A worm reducer drives a toothed belt through this shaft, inside a turntable. Heights are in mm above the lower face of the belt pulley.

The shaft must suit:
- the pulley, 0 to 28, bore 14 H7 with a keyway for a 5 x 5 x 20 key; the belt's middle is at 10.25;
- the reducer's hollow output, 34.5 to 97.5, bore 14 with a keyway for a 5 x 5 x 40 key; it is the shaft's only support;
- an end washer with an M5 x 12 screw at each end, pulling pulley and reducer tight along the shaft.

It turns at 45 rpm either way and carries about 7 N m. A jam raises that to 16.3 N m, with 850 N of belt pull. The machine also runs upside down. Pulley and shaft must come apart for service.

Both bores are 14 mm, so the shaft is 13.98 mm at both ends and slides in by hand. Between them, a 19 mm collar fills the 6.5 mm gap from pulley to reducer. The end screws pull both hubs against it, which fixes the height either way up.

It is turned from C45 and the keyways are milled. In a jam the belt pulls 24 mm outside the reducer. Bending is 850 x 24.25/269 mm³ = 77 MPa and torsion about 30 MPa, both modest for C45. The short key passes 16.3 N m at about 78 MPa on its side: 2,330 N over 2 x 15 mm.

The shaft is 96.5 mm long and ends 0.5 mm inside each hub, so the washers press on the hubs and not on the shaft. Both ends are tapped M5, 12 mm deep. The keyways are 3 mm deep and on the same side, so one setting cuts both.

The part in FreeCAD (millimetres):

```python
"""Drive shaft. Its lower end is z = 0, which lies 0.5 above the pulley's lower face."""

import FreeCAD as App
import Part
from FreeCAD import Vector

LEAD = 0.5  # lead-in chamfer
PLATE_T = 3
FOOT_H = 1.5
SHELL_Z = FOOT_H + PLATE_T
FRAME_H = 68
DECK_Z = SHELL_Z + FRAME_H
PULLEY_Z = DECK_Z - 36
DRIVE_L = 28
REDUCER_HALF = 29
QUILL_L = 63
PACKING_T = 1
WORM_Z = DECK_Z + PACKING_T + REDUCER_HALF
SHAFT_D, SHAFT_COLLAR = 14, 19
SHAFT_Z = PULLEY_Z + LEAD
SHAFT_L = WORM_Z + QUILL_L / 2 - LEAD - SHAFT_Z
PULLEY_KEY, PULLEY_KEY_AT = (5, 5, 20, 3), PULLEY_Z + DRIVE_L / 2 - SHAFT_Z
REDUCER_KEY, REDUCER_KEY_AT, SHAFT_TAP = (5, 5, 40, 3), WORM_Z - SHAFT_Z, 12


def half_section(outside):
    """The face of a turned piece, from its outside as (diameter, z) with z rising."""
    inside = [(0, outside[0][1]), (0, outside[-1][1])]
    points = [Vector(d / 2, 0, z) for d, z in outside + inside[::-1]]
    return Part.Face(Part.makePolygon(points + points[:1]))


SHAFT_STEP = (PULLEY_Z + DRIVE_L - SHAFT_Z, WORM_Z - QUILL_L / 2 - SHAFT_Z)
SHAFT_FIT = SHAFT_D - 0.02  # 14 f7
SHAFT_TAIL = [(SHAFT_FIT - 2 * LEAD, 0), (SHAFT_FIT, LEAD), (SHAFT_FIT, SHAFT_STEP[0]), (SHAFT_COLLAR - 2 * LEAD, SHAFT_STEP[0]), (SHAFT_COLLAR, SHAFT_STEP[0] + LEAD)]
SHAFT_NOSE = [(SHAFT_COLLAR, SHAFT_STEP[1] - LEAD), (SHAFT_COLLAR - 2 * LEAD, SHAFT_STEP[1]), (SHAFT_FIT, SHAFT_STEP[1]), (SHAFT_FIT, SHAFT_L - LEAD), (SHAFT_FIT - 2 * LEAD, SHAFT_L)]

shaft = half_section(SHAFT_TAIL + SHAFT_NOSE).revolve(Vector(0, 0, 0), Vector(0, 0, 1), 360)
for (w, _, length, deep), at in ((PULLEY_KEY, PULLEY_KEY_AT), (REDUCER_KEY, REDUCER_KEY_AT)):
    x, r = SHAFT_D / 2 - deep, w / 2
    low, high = at - length / 2 + r, at + length / 2 - r
    slot = Part.Wire([
        Part.LineSegment(Vector(x, r, low), Vector(x, r, high)).toShape(),
        Part.Arc(Vector(x, r, high), Vector(x, 0, high + r), Vector(x, -r, high)).toShape(),
        Part.LineSegment(Vector(x, -r, high), Vector(x, -r, low)).toShape(),
        Part.Arc(Vector(x, -r, low), Vector(x, 0, low - r), Vector(x, r, low)).toShape(),
    ])
    shaft = shaft.cut(Part.Face(slot).extrude(Vector(deep, 0, 0)))
for z, way in ((SHAFT_L, -1), (0, 1)):
    start, direction = Vector(0, 0, z), Vector(0, 0, way)
    shaft = shaft.cut(Part.makeCylinder(5 / 2, SHAFT_TAP, start, direction))
    shaft = shaft.cut(Part.makeCylinder(4.2 / 2, SHAFT_TAP + 3, start, direction))

result = shaft
Part.show(result)
```
